The arm of a table lamp carries the shade's tilt joint and hides a flat cord of 5.8 x 3.6 mm. Take its lower end as datum. A slider with a 10.2 mm bore holds it upright, with a cone-point screw 104 mm up, square to the arm's plane. The tilt pivot lies 119 mm out and 200 mm up, and the arm must come down to it at 42 degrees from plumb, ending 12.5 mm short. There a joint with an M10 x 1 socket takes 7.5 mm of it, and a side screw bears 2.5 mm from its end, on the inside of the bend. A cord grip screws on the lower end, M10 x 1, 8 mm. A 50 N push may act on the shade's rim, 142 mm from the pivot. 20,000 a year.

Mild steel tube of 10 x 1.5 mm fits the slider and takes the M10 thread on its own outside. Its 7 mm bore passes the 5.8 mm cord.

One bend meets the geometry: 184 mm straight up, 138 degrees on a 57 mm radius, then 17.5 mm straight. A single radius needs one bending tool, and the straight end leaves room for the thread, which is cut before bending.

The weakest section is the thread root at the joint, with about 0.9 mm of wall. The push has a lever of up to 162 mm there, so 8.1 N m over 39 mm³ gives about 208 MPa, under the 235 at which the steel yields.

Two conical dimples, 1.1 mm deep, seat the screws and fix height and direction. They leave 0.4 mm of wall. The lower one is on the side of the tube, where bending in the arm's plane stresses it least.

CAD program (CadQuery, mm):

```python
"""Arm."""

import math

import cadquery as cq

DRILL_POINT = 0.6  # height of a 118 degree point over its radius
SLIDER_Z = 317
ARM_D, ARM_Z, ARM_RISE, ARM_R, ARM_BEND, ARM_REACH = 10, 213, 184, 57, 138, 17.5
ARM_WALL = 1.5
DIMPLE = 1.1  # depth of the seats of grub screw and side screw
SIDE_AT = 15
ARM_TIP = 12.5  # give or take half a turn, to bring the pivot level


def crook_point(angle):
    a = math.radians(angle)
    return (ARM_R * (math.cos(a) - 1), ARM_RISE + ARM_R * math.sin(a))


def arm_path():
    return (
        cq.Workplane("XZ")
        .lineTo(0, ARM_RISE)
        .threePointArc(crook_point(ARM_BEND / 2), crook_point(ARM_BEND))
        .polarLine(ARM_REACH, 90 + ARM_BEND)
        .wire()
    )


def arm_seats():
    """Where grub screw and side screw bear, each as a point on the tube and the direction into it."""
    bend = math.radians(ARM_BEND)
    along = cq.Vector(-math.sin(bend), 0, math.cos(bend))
    inward = cq.Vector(math.cos(bend), 0, math.sin(bend))
    x, z = crook_point(ARM_BEND)
    end = cq.Vector(x, 0, z) + along * ARM_REACH
    return (
        (cq.Vector(0, ARM_D / 2, SLIDER_Z - ARM_Z), cq.Vector(0, -1, 0)),
        (end - along * (SIDE_AT - ARM_TIP) - inward * (ARM_D / 2), inward),
    )


arm = (
    cq.Workplane("XY")
    .circle(ARM_D / 2)
    .circle(ARM_D / 2 - ARM_WALL)
    .sweep(arm_path())
)
for point, inward in arm_seats():
    arm = arm.cut(cq.Solid.makeCone(DIMPLE / DRILL_POINT, 0, DIMPLE, point, inward))

result = arm
```
